- Removable ballast for a neutrally buoyant hull: each piece weighs 0.7 kg and comes out when instruments of that weight go in.
- It is held at one end only, against a ring 16 mm thick, by an M6 × 30 screw from the far side. That ring face is the datum.
- The next ring is 237 mm away.
- The seat's centre is 81.5 mm from the hull's axis, inside a spigot of 96 mm radius. The ring's bore, of 75 mm radius with a 0.5 mm chamfer, cuts into the seat. At two of the four seats the land is about 23 mm wide between two openings.
- A compass sits some 0.4 m away, so the ballast must not be magnetic.
- Load: its own weight and knocks in handling. Dry air.
- 160 a year.

The aim is 0.7 kg in a slim space, without magnetism. Austenitic 303 has 8.0 g/cm³ and machines well. Using nearly all of the 237 mm between the rings, 0.7 kg needs a diameter of 21.7 mm, so standard 22 mm bright bar fits. It is ordered annealed and ground, since cold drawing can leave 303 slightly magnetic. At 236 mm long it weighs 0.71 kg and clears the far ring by 1 mm.

It hangs as a cantilever: 7 N at 118 mm is 0.8 N m. The end face is 20 mm across inside its chamfer, but toward the hull's axis the land ends 6 mm from the screw. That leaves about 237 mm² in contact, with its centroid 1.4 mm off the screw. A screw preloaded to 5 kN keeps it closed up to about 4.7 N m in the weakest direction, the free end pushed toward the axis. That is over five times the bar's own moment, so one central M6 is enough. The thread is 16 mm deep for 14 mm of screw.

The lathe only faces the ends, chamfers them by 1 mm and taps one.

The part in build123d (millimetres):

```python
"""Weight bar. Its free end is at x = 0; the tapped end, at x = WEIGHT_L, seats on the ring."""

import math
from build123d import *

FORE = (-1, 0, 0)
SIDES = (-1, 1)
WEIGHT_D = 22
WEIGHT_L = 236
COARSE = {3: 0.5, 4: 0.7, 5: 0.8, 6: 1, 8: 1.25, 10: 1.5}
POINT = math.tan(math.radians(31))  # of a 118 degree drill
LEAD_IN, LEAD_SLOPE = 1.4, math.tan(math.radians(30))  # the mouth of a bore that takes an O-ring is so much wider, at 30 degrees


def broken(points):
    """The outline with each corner (u, v, c) chamfered by c."""
    out = []
    for k, point in enumerate(points):
        here = Vector(*point[:2])
        ways = [(Vector(*points[(k + s) % len(points)][:2]) - here).normalized() * point[2] for s in SIDES] if len(point) > 2 else [Vector()]
        out += [tuple(here + way)[:2] for way in ways]
    return out


def turn(*points, about=Axis.X, mode=Mode.ADD):
    """Revolves an outline: (x, r) about X, or (r, z) about Z."""
    with BuildSketch(Plane.XY if about is Axis.X else Plane.XZ) as outline:
        Polygon(*broken(points), align=None)
    revolve(outline.sketch, about, mode=mode)


def sleeve(length, outside, bore=0, edge=0.3, start=0):
    inner = [(start + length, bore / 2, edge), (start, bore / 2, edge)] if bore else [(start + length, 0), (start, 0)]
    turn((start, outside / 2, edge), (start + length, outside / 2, edge), *inner)


def holes(spots, along, d, depth, pitch=0, through=False, reamed=False, head=None, sink=0, sealed=False):
    """Holes that enter at the spots. A blind one ends in the drill's point; head is a counterbore (d, depth), sink a 90 degree countersink; a sealed one has a lead-in for its O-ring."""
    mouth = (head[0] if head else d) / 2
    if sink:
        outline = [(0, -1), (sink / 2 + 1, -1), (mouth, sink / 2 - mouth)]
    elif sealed:
        outline = [(0, -1), (mouth + LEAD_IN / 2 + LEAD_SLOPE, -1), (mouth, LEAD_IN / 2 / LEAD_SLOPE)]
    else:
        outline = [(0, -1), (mouth, -1)]
    if head:
        outline += [(mouth, head[1]), (d / 2, head[1])]
    if through:
        outline += [(d / 2, depth + 1), (0, depth + 1)]
    elif pitch:
        core, floor = (d - pitch) / 2, depth + 2.5 * pitch
        outline += [(d / 2, depth), (core, depth), (core, floor), (0, floor + core * POINT)]
    else:
        outline += [(d / 2, depth), (0, depth + d / 2 * POINT)]
    tool = Solid.revolve(Face(Wire.make_polygon([(r, 0, z) for r, z in outline])), 360, Axis.Z)
    add([Plane(spot, z_dir=along).location * tool for spot in spots], mode=Mode.SUBTRACT)


def tap(spots, along, size, depth, **words):
    d, pitch = size if isinstance(size, tuple) else (size, COARSE[size])
    holes(spots, along, d, depth, pitch=pitch, **words)


with BuildPart() as bar:
    sleeve(WEIGHT_L, WEIGHT_D, edge=1)
    tap([(WEIGHT_L, 0, 0)], FORE, 6, 16)

result = bar.part
```
